Outer half of a toy robot's left arm; it closes a flat tray that turns on the shoulder rod. Origin: the shoulder axis on the tray's floor. x is rearward, y up, z away from the body; mm.

- The tray's outline runs (6.9, 7.7), (−6.9, 7.7), (−6.9, −12), (−14.6, −20), (−13.4, −26), then round a hand of 15.4 diameter centred at (−16.5, −31.6), and back by (−11, −29.2), (−4.9, −29.4), (6.9, −17.6).
- Its floor and rim are 0.35 thick; the rim stands 1.55 above the floor.
- Openings 3.84 wide pass through rim and floor at y = −7 on both edges, and on the hand at 125 and 338 degrees from +x.
- Cover the rod's head: 3.2 diameter, 0.6 high, at the origin.
- Stay below z = 8: with the arm as fitted, the winding key's wings sweep over its rear edge from z = 8.6 up.
- The whole arm is held by only 3 N mm of friction.
- No sharp edges; coloured; 20,000 a year.

A closed, rounded cover with a bent outline is a drawing job: 0.25 mm DC01 steel, printed flat, drawn, then trimmed to its rim and tabs. Thin sheet also suits the friction limit. The shell weighs roughly 2.5 g, and about 16 mm out that is 0.4 N mm.

The shell stands on the tray's floor inside the rim. Its outline is the tray's moved in by 0.65 mm, which leaves 0.3 mm to the rim, and the rim shields its cut edge. It is 6.65 mm high at its top end and slopes to 4.65 mm at the far end of the hand, so the arm looks lighter there and still clears the rod's head easily. The upper edge has a 1.3 mm radius for the draw and for fingers.

Four 3 mm tabs, two on the upper arm and two on the hand, pass through the tray's openings and fold flat behind it.

CAD program (build123d, mm):

```python
"""Left arm shell."""

import functools
import math
from build123d import *

tin = 0.25
bend_r = 0.3  # inside radius of bends made in a die
fold_r = 0.15  # inside radius of tabs folded by hand
tab_w, tab_lap = 3, 1.6  # a tab's width, and how far it lies on what it holds
draw_on = 4  # a drawn wall runs on past its rim by this much until it is trimmed
arm_half, arm_top = 6.9, 7.7
elbow_front, elbow_rear = (-arm_half, -12), (arm_half, -17.6)
cuff_front, cuff_rear = (-14.6, -20), (-4.9, -29.4)
wrist_front, wrist_rear = (-13.4, -26), (-11, -29.2)
hand_at, hand_d = (-16.5, -31.6), 15.4
arm_corner_r, arm_nook_r, arm_edge_r = 2.1, 0.9, 1.3
arm_thick = 7
hand_thick = 5
tray_t = 0.35  # the tray alone carries the arm on the rod
arm_tab_z, hand_tab_angles = -7, (125, 338)
UP, DOWN = Vector(0, 0, 1), Vector(0, 0, -1)
SIDES = (1, -1)


def polar(r, angle):
    return Vector(r, 0).rotate(Axis.Z, angle)


def rounded(points, radii):
    """A polygon with a radius at each corner; 0 leaves it sharp."""
    radii = radii if isinstance(radii, (list, tuple)) else [radii] * len(points)
    with BuildSketch() as outline:
        Polygon(*points, align=None)
        for point, r in zip(points, radii):
            if r:
                fillet(outline.vertices().sort_by_distance(Vector(point))[0], r)
    face = outline.sketch.face()
    return face if face.normal_at().Z > 0 else -face


def root(at, onward, side):
    """Where a flange or tab leaves a sheet: the middle of the edge, on the face toward which it folds."""
    return Plane(at, x_dir=Vector(onward).cross(Vector(side)), z_dir=side)


def leaf(width, length, t, corner):
    """The flat end of a flange, along y, with its far corners rounded."""
    with BuildPart() as flat:
        with BuildSketch():
            add(rounded([(-width / 2, 0), (width / 2, 0), (width / 2, length), (-width / 2, length)], [0, 0, corner, corner]))
        extrude(amount=-t)
    return flat.part


def flange(place, width, length, t, angle=90, r=bend_r, corner=0.5, straight=0):
    """Sheet that runs straight on from a root, bends, and ends in a flat of that length."""
    hinge = Axis((0, straight, r), (1, 0, 0))
    with BuildPart() as bent:
        with BuildSketch(Plane.XZ.offset(-straight)) as section:
            Rectangle(width, t, align=(Align.CENTER, Align.MAX))
        revolve(axis=hinge, revolution_arc=angle)
        if straight:
            extrude(section.sketch, amount=straight, dir=(0, -1, 0))
        if length:
            add((Pos(0, straight, 0) * leaf(width, length, t, corner)).rotate(hinge, angle))
    return place.location * bent.part


def tab(place, through, t, closed, width=tab_w, lap=tab_lap):
    """A tab that passes through so much sheet and is folded down on its far face."""
    straight = through - fold_r
    if closed:
        return flange(place, width, lap, t, r=fold_r, corner=0.7, straight=straight)
    return place.location * leaf(width, straight + math.pi / 2 * (fold_r + t / 2) + lap, t, 0.7)


def shell_of(form):
    """A drawn shell: its form less the same form one sheet in, cut off at the rim, z = 0."""
    with BuildPart() as shell:
        add(form(0))
        add(form(tin), mode=Mode.SUBTRACT)
        split(bisect_by=Plane.XY, keep=Keep.TOP)
    return shell.part


@functools.cache
def arm_outline(by):
    """The outline of the arm's tray, moved in."""
    points = [(arm_half, arm_top), (-arm_half, arm_top), elbow_front, cuff_front, wrist_front, wrist_rear, cuff_rear, elbow_rear]
    with BuildSketch() as outline:
        add(rounded(points, [arm_corner_r, arm_corner_r, arm_nook_r, arm_corner_r, 0, 0, arm_corner_r, arm_corner_r]))
        with Locations(hand_at):
            Circle(hand_d / 2)
        fillet([outline.vertices().sort_by_distance(Vector(p))[0] for p in (wrist_front, wrist_rear)], arm_nook_r)
        if by:
            offset(amount=-by)
    return outline.sketch


arm_inset = tray_t + bend_r  # the shell stands on the tray's floor, inside its rim


@functools.cache
def arm_form(depth):
    """The arm's shell, so far under its outer face; it thins toward the hand."""
    fall = (arm_thick - hand_thick) / (arm_top - hand_at[1] + hand_d / 2)
    crown = Plane((0, arm_top, arm_thick - tray_t), z_dir=(0, -fall, 1)).offset(-depth)
    with BuildPart() as form:
        with BuildSketch(Plane.XY.offset(-draw_on)):
            add(arm_outline(arm_inset + depth))
        extrude(amount=draw_on + arm_thick)
        split(bisect_by=crown, keep=Keep.BOTTOM)
        fillet(form.faces().sort_by(Axis.Z)[-1].edges(), arm_edge_r - depth)
    return form.part


def arm_tabs(z):
    inward = arm_inset + tin
    hand = [root(Vector(hand_at) + polar(hand_d / 2 - inward - 0.06, angle) + UP * z, DOWN, polar(-1, angle)) for angle in hand_tab_angles]
    return [root((s * (arm_half - inward), arm_tab_z, z), DOWN, (-s, 0, 0)) for s in SIDES] + hand


closed = True

with BuildPart() as shell:
    add(shell_of(arm_form))
    add([tab(p, tray_t, tin, closed) for p in arm_tabs(0)])

result = shell.part
```
